- Joins a vacuum pump and its electronics case into one unit that stands on the floor.
- Datum: floor z = 0, pump's axis x = y = 0.
- Pump: flat underside at z 35, with M8 threads at (±45, ±84). Loose posts fill whatever height is left.
- Case: hangs behind the pump, its mounting face at x = -174. Four M8 bolts at y ±63, z 42 and 237, are put in from the pump's side. Loose spacers fill the gap.
- The pump's body has a radius of 130 mm. Bolt heads need 10 mm in front of it.
- The case weighs up to 8 kg, centred at x = -262. When the unit is lifted by the pump, the case hangs free.
- Nothing may stick out below the floor line.
- Clean room, wiped with solvent; no paint that chips.
- 400 a year.

A foot and an upright at right angles make one bent plate. It is laser-cut and bent from stainless 304, which is wiped clean without paint.

The thickness of 7.94 mm comes from the foot screws. Their heads must lie flush underneath, and an M8 countersink is about 4.5 mm deep. That leaves 3.5 mm under the head; a 5 mm plate would leave 0.5 mm.

Strength is then ample. Lifted by the pump, the case pulls with 78 N at 217 mm from the nearer screws, or 17 N m. Across 228 mm less two countersinks this gives about 8 MPa, and the plate's own weight adds about 2 MPa. The price is mass, about 7 kg.

The upright's outer face is at x = -156, leaving 18 mm to the case and 18 mm to the pump's body. It is 250 mm high. The inside bend radius is 12 mm, one and a half times the thickness, and the lowest bolt holes start about 17.5 mm above the bend. The foot's two front corners are cut off by 66 mm.

CAD program (CadQuery, mm):

```python
"""Bracket."""

import cadquery as cq

CLEAR = {3: 3.4, 4: 4.5, 5: 5.5, 6: 6.6, 8: 9}
PLATE_T, BRACKET_W, BRACKET_X, BRACKET_H, BEND_R = 7.94, 228, -156, 250, 12
FOOT_X = 114
FOOT_CORNER = 66
HANGERS = [(y, z) for z in (42, 237) for y in (-63, 63)]

bracket = (
    cq.Workplane("XZ")
    .polyline([
        (BRACKET_X, 0), (FOOT_X, 0), (FOOT_X, PLATE_T), (BRACKET_X + PLATE_T, PLATE_T),
        (BRACKET_X + PLATE_T, BRACKET_H), (BRACKET_X, BRACKET_H),
    ])
    .close()
    .extrude(BRACKET_W / 2, both=True)
)
bracket = bracket.edges(cq.selectors.NearestToPointSelector((BRACKET_X + PLATE_T, 0, PLATE_T))).fillet(BEND_R)
bracket = bracket.edges("<X and <Z").fillet(BEND_R + PLATE_T)
bracket = bracket.edges("|Z and >X").chamfer(FOOT_CORNER)

bracket = (
    bracket.faces("<Z").workplane(origin=(0, 0, 0))
    .rarray(90, 168, 2, 2)
    .cskHole(CLEAR[8], 2 * 1.12 * 8, 90)
)
bracket = (
    bracket.copyWorkplane(cq.Workplane("YZ", origin=(BRACKET_X + PLATE_T, 0, 0)))
    .pushPoints(HANGERS)
    .hole(CLEAR[8], PLATE_T)
)

result = bracket
```
